Two of these blades make a propeller that turns clockwise, seen from above, under a drone's arm, and they fold by hand for transport. Each pivots on an upright 7 mm bush 19 mm from the shaft, in a gap that leaves 5 mm for the blade between washers of 13 mm outside diameter; the next propeller's shaft stands 594 mm away. A pair lifts 21 N at 3,200 rpm in hover and 45 N at 4,640 rpm, outdoors in rain and from -20 to 50 °C, and 8,000 blades are needed a year at a low price.

Large propellers hover on less power, so the tip reaches 266.5 mm from the shaft and leaves 61 mm to the neighbour's tips. A moulded blade in PA6-GF30 meets the price; a carbon laminate would be stiffer but dearer.

The blade angle falls from 21° near the root to 8.5° at the tip. The chord is widest, 51 mm, at 48 mm from the pivot. The leading edge climbs 10 mm toward the tip, so the outward pull works against the bending from lift.

At 4,640 rpm some 30 g, centred 112 mm from the shaft, pull 0.03 x 0.112 x 486² = 0.8 kN. Beside the 7.2 mm hole the 16 mm eye has 8.8 x 5 = 44 mm², hence 18 MPa. The neck is a full section, 21 x 4.3 mm, and also bends; its fatigue life has to be tested. A flat on the eye takes the gate.

CAD program (build123d, mm):

```python
"""Blade CW. The origin lies on the pivot's axis at the eye's middle height; z is up, and the shaft stands at x = -19."""

import math
from build123d import *

ADD = Mode.ADD
CUT = Mode.SUBTRACT
UP = (0, 0, 1)
SIDES = (1, -1)


def sin(degrees):
    return math.sin(math.radians(degrees))


def cos(degrees):
    return math.cos(math.radians(degrees))


def outline(corners, inset=0.0):
    """A sketch through corners (x, y) or (x, y, radius), anticlockwise, moved inward by inset."""
    marks = []
    for before, corner, after in zip([corners[-1], *corners], corners, [*corners[1:], corners[0]]):
        here = Vector(corner[:2])
        a, b = (here - Vector(before[:2])).normalized(), (Vector(after[:2]) - here).normalized()
        here += Vector(-a.Y - b.Y, a.X + b.X) * (inset / (1 + a.dot(b)))
        turn = math.atan2(a.cross(b).Z, a.dot(b))
        if len(corner) > 2 and corner[2]:
            radius = max(corner[2] - inset * math.copysign(1, turn), 0.3)
            run = radius * math.tan(abs(turn) / 2)
            marks.append((here - a * run, here + (b - a).normalized() * radius * (1 / math.cos(turn / 2) - 1), here + b * run))
        else:
            marks.append((here,))
    edges = []
    for mark, following in zip(marks, [*marks[1:], marks[0]]):
        edges += [Edge.make_three_point_arc(*mark)] if len(mark) == 3 else []
        edges.append(Edge.make_line(mark[-1], following[0]))
    return Face(Wire(edges))


def oblong(x0, x1, y0, y1, radius=0):
    return [(x0, y0, radius), (x1, y0, radius), (x1, y1, radius), (x0, y1, radius)]


def facing(at, along):
    return Plane(origin=at, z_dir=along)


def pad(plane, corners, z0, z1, mode=ADD):
    """An outline extruded from z0 to z1 above a plane."""
    return extrude(plane.offset(z0) * outline(corners), z1 - z0, dir=plane.z_dir, mode=mode)


def turned(plane, profile, mode=ADD):
    """A profile of (radius, height) or (radius, height, fillet) revolved about a plane's normal."""
    upright = Plane(plane.origin, x_dir=plane.x_dir, z_dir=-plane.y_dir)
    return revolve(upright * outline(profile), Axis(plane.origin, plane.z_dir), mode=mode)


def post(at, along, d, length, slope=0.0, mode=ADD):
    """A round boss, pin or hole, d across at its start; it widens by slope on each side."""
    return turned(facing(at, along), [(0, 0), (d / 2, 0), (d / 2 + slope * length, length), (0, length)], mode)


def block(x0, x1, y0, y1, z0, z1, mode=ADD):
    return pad(Plane.XY, oblong(x0, x1, y0, y1), z0, z1, mode)


BLADE_T = 5
BLADE_BUSH_D = 7
BLADE_ROWS = [(0, 7, 14.5, 0, 4.3, 0), (10, 9.5, 21, 0, 4.3, 0), (20, 10.5, 29, 11, 4.3, 1.5), (32, 12, 42, 20, 4.3, 3.5), (48, 14.5, 51, 21, 4.3, 5), (70, 15.5, 50, 19, 4, 5.5), (100, 15, 45, 16.5, 3.6, 6),
              (135, 13, 38, 14, 3, 6.5), (170, 10, 31, 12, 2.5, 7.5), (200, 6.5, 25, 10.5, 2, 8.5), (222, 2.5, 19.5, 9.5, 1.7, 9.5), (238, -3, 13, 9, 1.4, 10), (247.5, -9.5, 6, 8.5, 1.1, 10)]
BLADE_LAND, BLADE_ROOT_D, BLADE_HEEL = 0.8, 16, 7.6
AEROFOIL = [(0, 0, 0), (0.04, 0.48, 0.7), (0.12, 0.8, 0.94), (0.3, 1, 1), (0.55, 0.8, 1), (0.8, 0.4, 0.92), (0.93, 0.15, 0.56), (1, 0, 0)]
NECK_BLEND = (10, 48)  # distances from the pivot between which the neck becomes the aerofoil


def blade_line(row, hand, side):
    """The upper (1), lower (-1) or middle (0) line of a blade's section."""
    x, lead, chord, angle, thick, high = row
    full = min(max((NECK_BLEND[1] - x) / (NECK_BLEND[1] - NECK_BLEND[0]), 0), 1)
    section = [(u, BLADE_LAND + (thick - BLADE_LAND) * (slim + full * (neck - slim))) for u, slim, neck in AEROFOIL]
    return [Vector(x, hand * (lead - u * chord * cos(angle)), high - u * chord * sin(angle) + 0.14 * chord * u * (1 - u) * min(angle / 12, 1) + side * t / 2) for u, t in section]


def aerofoil(hand):
    sections = []
    for row in BLADE_ROWS:
        upper, lower = (blade_line(row, hand, side) for side in SIDES)
        curves = [Edge.make_spline(line, parameters=[math.sqrt(u) for u, *_ in AEROFOIL]) for line in (upper, lower)]
        sections.append(Face(Wire([curves[0], Edge.make_line(upper[-1], lower[-1]), curves[1], Edge.make_line(lower[0], upper[0])])))
    return loft(sections)


hand = -1

with BuildPart() as part:
    aerofoil(hand)
    turned(Plane.XY, [(0, -BLADE_T / 2), (BLADE_ROOT_D / 2 - 0.1, -BLADE_T / 2), (BLADE_ROOT_D / 2, 0), (BLADE_ROOT_D / 2 - 0.1, BLADE_T / 2), (0, BLADE_T / 2)])
    block(-BLADE_ROOT_D, -BLADE_HEEL, -5, 5, -BLADE_T, BLADE_T, CUT)  # a flat for the gate
    post((0, 0, -BLADE_T / 2), UP, BLADE_BUSH_D + 0.2, BLADE_T, mode=CUT)

result = part.part
```
